Three hundred times a year we need the piece that locks a hand-set slide without shifting it. The slide's fixed base and its moving table have flush side faces, the base's up to z 11.3 mm and the table's from z 12 to 25. The base has M3 threads at y ±16, z 6.5, with shim rings, 6 mm across, on its face. They are nominally 0.1 mm thick, and are picked at assembly so that the part clears the table by 0.05 to 0.1 mm. An M3 knob in the table at y 4, z 19 travels ±6.5 mm along y and presses with 140 N through a boss 6 mm across. When locked, the part must hold 50 N along y; when free, it must not touch the table.

The part has to be soft toward the table and stiff along the travel, which a thin flat strip does by itself. I use 0.4 mm spring steel, laser-cut, tumbled and blackened, with no bends.

On the picked shims it clears the table by 0.05 to 0.1 mm when the knob is loose. Closing the widest gap, 0.1 mm, means bending a strip 50 mm wide over about 9.5 mm, from the shims' edge to the knob. That takes 3 x 205,000 x 0.27 x 0.1 / 9.5³ = 19 N, so over 120 N of the knob's force still clamps. With friction of 0.2, the table's face holds 24 N and the knob's boss, still at 140 N, holds 28 N: 52 N in all.

The slot is 23 mm long and 3.4 mm wide, so the M3 shank can move ±10 mm, more than the travel. A bridge of 3.9 mm stays above it. The two screw holes are 3.4 mm and the corners have a 1 mm radius.

CAD program (build123d, mm):

```python
"""Clamp plate. Spring strip: stiff along the travel, and the knob bends it across its running gap on to the table.

Drawn lying flat: x here is the slide's y, and y here is the slide's z. The face at z 0 lies on the shims.
"""

from build123d import *

SIDE = 60
HALF = SIDE / 2
CLEAR = {2: 2.4, 2.5: 2.9, 3: 3.4, 4: 4.5}
PLATE_W, PLATE_T, PLATE_Z, PLATE_R = 50, 0.4, (2, 24.6), 1
PLATE_SCREW_Y, PLATE_SCREW_Z, PLATE_SLOT_L = 16, 6.5, 23
KNOB_Y = 4
KNOB_Z = 19
PLATE_HOLES = [(HALF, s * PLATE_SCREW_Y, PLATE_SCREW_Z) for s in (-1, 1)]


def clamp_plate_outline():
    with BuildSketch() as sketch:
        with Locations((0, sum(PLATE_Z) / 2)):
            RectangleRounded(PLATE_W, PLATE_Z[1] - PLATE_Z[0], PLATE_R)
        with Locations((KNOB_Y, KNOB_Z)):
            SlotOverall(PLATE_SLOT_L, CLEAR[3], mode=Mode.SUBTRACT)
        with Locations(*[(y, z) for _, y, z in PLATE_HOLES]):
            Circle(CLEAR[3] / 2, mode=Mode.SUBTRACT)
    return sketch.sketch


with BuildPart() as plate:
    extrude(clamp_plate_outline(), PLATE_T)

result = plate.part
```
